A sample changer's arm slides over a round hub with its drives inside. This part closes the arm's rear half.

Millimetres from the chassis's tail screw hole, on its web's rear face: x to the nose, y rearward, z up.

- Front cover: meets this part at y = 2.5. Outline (x, z): (202, −20), (−7.5, −20), (−4, 31), (45, 31), (48.5, 20.5), (163, 20.5), (169, 57), (202, 57); corners R3. Pilots for 2.9 × 25 screws start at y = −3.
- Chassis: 3.2 mm holes at (0, 0), (153, 11), (175, 39.5); the web ends at x = −1, so the first is open at the edge; top plate at z = 54.5.
- Rod supports and ends: x −4.1 to 180.1, y to 16.3, down to z = −19.6. The hub's pedestal, y to 15.7, enters from below and slides between them.
- Carriage neck: leaves through the nose, y to 4.3, sweeping z 3 to 52.
- Motor inside: to y = 17. Hub wall outside: y = 20.2.
- Resting hand: 30 N down at x = 189.5, y = 7.5.
- Ethanol wipes; 3,000 a year.

The motor and the hub's wall leave 3.2 mm for the cover's side. A 2 mm wall fits there, 0.5 mm off the motor and 0.7 mm off the hub.

I mould it in PC-ABS, as 3,000 a year pays for a tool. Ethanol wiping is still to be tested. The slots for pedestal and neck both run out to the seam, so the tool opens straight along y without slides. Their ends lean 3° where its halves shut on each other.

Three bosses reach 2.65 mm past the cover's edge and land on the chassis's web. The tail one overhangs the web's edge by 2 mm and bears on about two thirds of its face. The screws therefore clamp a solid stack, and the two covers stay 0.3 mm apart. The heads seat at y = 15.5, which leaves 25 − 15.5 − 3 = 6.5 mm of thread in the front cover. Each head lies sunk in a 6.2 mm well.

Under a resting hand the roof can sink 0.5 mm at most before the chassis's top plate carries it.

The part in CadQuery (millimetres):

```python
"""Rear cover.

The brief's point (x, y, z) lies at (122 - x, y - 2.5, z + 118) here, so x runs to the tail.
"""

import cadquery as cq

SHUT_OFF = 3
COVER = 2
ARM_Y, ARM_LOW, ARM_NOSE, SEAM = 17, 98, -80, 0.15
ARM_SIDE = [(ARM_NOSE, ARM_LOW), (129.5, ARM_LOW), (126, 149), (77, 149), (73.5, 138.5), (-41, 138.5), (-47, 175), (ARM_NOSE, 175)]
COVER_SCREWS = [(122, 118), (-31, 129), (-53, 157.5)]
WEB_REAR = -2.5
CARRIAGE_TOP = 170


def outline(points, r=0, inset=0):
    wire = cq.Workplane("XY").polyline(points).close()
    if inset:
        wire = wire.offset2D(-inset, "intersection")
    sketch = cq.Sketch().face(wire.val())
    if r:
        sketch = sketch.vertices().fillet(r).reset()
    return sketch


def rect(u0, u1, v0, v1):
    return outline([(u0, v0), (u1, v0), (u1, v1), (u0, v1)])


def discs(spots, d):
    return cq.Sketch().push(spots).circle(d / 2).reset()


def pad(sketch, start, end, draft=0):
    """Extrudes a sketch from start to end along Y; the sides lean in by draft."""
    return cq.Workplane("XZ", origin=(0, start, 0)).placeSketch(sketch).extrude(start - end, taper=draft)


def cover_form(t):
    """Rear half of the arm, or the room within walls t thick."""
    form = pad(outline(ARM_SIDE, 3 - t / 2, t), SEAM, ARM_Y - t, 1)
    return form.faces(">Y").edges().fillet(2.4 - t * 0.9)


def cover_notches():
    """Slots for the pedestal and for the carriage's neck."""
    pedestal = pad(rect(-59.5, 126.8, ARM_LOW - 2, ARM_LOW + 3.5), 0, 14, SHUT_OFF)
    neck = pad(rect(ARM_NOSE - 2, ARM_NOSE + 3, ARM_LOW + 3, CARRIAGE_TOP + 1), 0, 3.5, SHUT_OFF)
    return pedestal.union(neck)


HEAD_SEAT = ARM_Y - 4

result = (
    cover_form(0)
    .cut(cover_form(COVER))
    .cut(cover_notches())
    .union(pad(discs(COVER_SCREWS, 6), WEB_REAR, HEAD_SEAT, -0.6))
    .union(pad(discs(COVER_SCREWS, 8.8), HEAD_SEAT - 1.6, ARM_Y - 1, -1))
    .cut(pad(discs(COVER_SCREWS, 6.2), HEAD_SEAT, ARM_Y, -2))
    .cut(pad(discs(COVER_SCREWS, 3.2), HEAD_SEAT, WEB_REAR, -0.5))
)
```
